Design the rod that joins the piston of a small air gripper to its two fingers. Distances run rearward from the drive pin's axis.
- The drive pin, 2.02 × 7.8 mm, is pressed across the front end. It carries two 3 mm rollers, each 1.85 mm long, side by side. The finger arms round them reach 4.1 mm behind the pin.
- The front end moves in a 9 mm round recess, whose floor comes as near as 7.1 mm.
- A 6 mm guide bore follows. Its lip seal rubs between 10.6 and 15.8 mm.
- At 18.5 mm a plate 1 mm thick with a 4.15 mm hole is clamped against the piston. The piston has a 4 mm pilot bore 1.3 mm deep, then an M3 thread 5.2 mm long.
- Forces at 0.7 MPa are 55 N pushing and 36 N pulling.
- A magnet beside the piston is sensed from outside, so the rod must not draw off its field.

The magnet rules out ferritic and martensitic steels, so the rod is 303 stainless, which also turns well. All diameters are turned in one chucking, so head, rod and pilot run true to each other.

The head is 8 mm across, 0.5 mm clear of the recess all round, and ends 6.2 mm behind the pin, 0.9 mm short of the floor. Its 3.8 mm slot leaves 0.1 mm beside the two rollers and runs 4.5 mm back to clear the arms. The pin's seat is reamed to 2 mm for a 0.02 mm press.

Behind a 5.6 mm neck, where the grinding wheel runs out, the rod is ground to 5.94 mm for guide and seal. A ramp at its rear end lets the seal slip on.

A 3.97 mm pilot centres plate and piston, and an M3 stud holds them. At the stud's 2.3 mm relief the air's pull adds 36 / 4.15 = 9 MPa.

The part in build123d (millimetres):

```python
"""Piston rod."""

from build123d import *

M3 = 3
LEAD_IN = 0.3  # chamfer on spigots and bores
BREAK = 0.15  # broken edge on small turned pieces
SEAL_LEAD, SEAL_RAMP = 0.5, 0.25  # length and height of a ramp that a seal passes
GUIDE_D = 6
HEAD_D, HEAD_NOSE, HEAD_CHAMFER, HEAD_SLOT_W = 8, 2.6, 0.4, 3.8
HEAD_SLOT_END, HEAD_END = 4.5, 6.2
DRIVE_PIN_SEAT_D = 2
DRIVE_PIN_MOUTH = 2.4
ROD_D, ROD_SHOULDER = GUIDE_D - 0.06, 18.5  # ground; the guide's anodising takes 0.025 of the play
ROD_NECK_D, ROD_NECK_W = 5.6, 1.2  # the wheel's run-out behind the head
PILOT_D, PILOT_L, PILOT_PLAY = 4, 2, 0.03
STUD_L, STUD_RELIEF_D, STUD_RELIEF_W = 4.8, 2.3, 1.2
DOWNWARD = (Align.CENTER, Align.CENTER, Align.MAX)
FAR = (0, 1, 0)


def facing(way, *points):
    """Places on a face that looks that way."""
    return Locations(*[Plane(point, z_dir=way).location for point in points])


def half_section(points, plane=Plane.XZ):
    """The sketch of a round piece, from (radius, z) corners."""
    with BuildSketch(plane) as section:
        with BuildLine():
            Polyline(*points, close=True)
        make_face()
    return section.sketch


def chamfered_hole(d, mouth, depth):
    """A thread or reamed seat with a 90 degree lead-in, at each current place."""
    CounterSinkHole(d / 2, mouth / 2, depth, 90)


head, rod, pilot = HEAD_D / 2, ROD_D / 2, (PILOT_D - PILOT_PLAY) / 2
stud = ROD_SHOULDER + PILOT_L
with BuildPart() as piston_rod:
    # Head, then a neck, the sealing length, the piston's pilot and an M3 stud
    revolve(half_section([
        (0, -HEAD_NOSE), (head - HEAD_CHAMFER, -HEAD_NOSE), (head, HEAD_CHAMFER - HEAD_NOSE),
        (head, HEAD_END - LEAD_IN), (head - LEAD_IN, HEAD_END), (ROD_NECK_D / 2, HEAD_END),
        (ROD_NECK_D / 2, HEAD_END + ROD_NECK_W), (rod, HEAD_END + ROD_NECK_W),
        (rod, ROD_SHOULDER - SEAL_LEAD), (rod - SEAL_RAMP, ROD_SHOULDER), (pilot, ROD_SHOULDER),
        (pilot, stud - BREAK), (pilot - BREAK, stud), (STUD_RELIEF_D / 2, stud),
        (STUD_RELIEF_D / 2, stud + STUD_RELIEF_W), (M3 / 2, stud + STUD_RELIEF_W),
        (M3 / 2, stud + STUD_L - LEAD_IN), (M3 / 2 - LEAD_IN, stud + STUD_L), (0, stud + STUD_L)]), Axis.Z)
    # Slot for both finger arms
    with Locations((0, 0, HEAD_SLOT_END)):
        Box(2 * HEAD_D, HEAD_SLOT_W, HEAD_SLOT_END + HEAD_NOSE, align=DOWNWARD, mode=Mode.SUBTRACT)
    # Reamed seat of the drive pin
    with facing(FAR, (0, head, 0)):
        chamfered_hole(DRIVE_PIN_SEAT_D, DRIVE_PIN_MOUTH, 2 * HEAD_D)

result = piston_rod.part
```
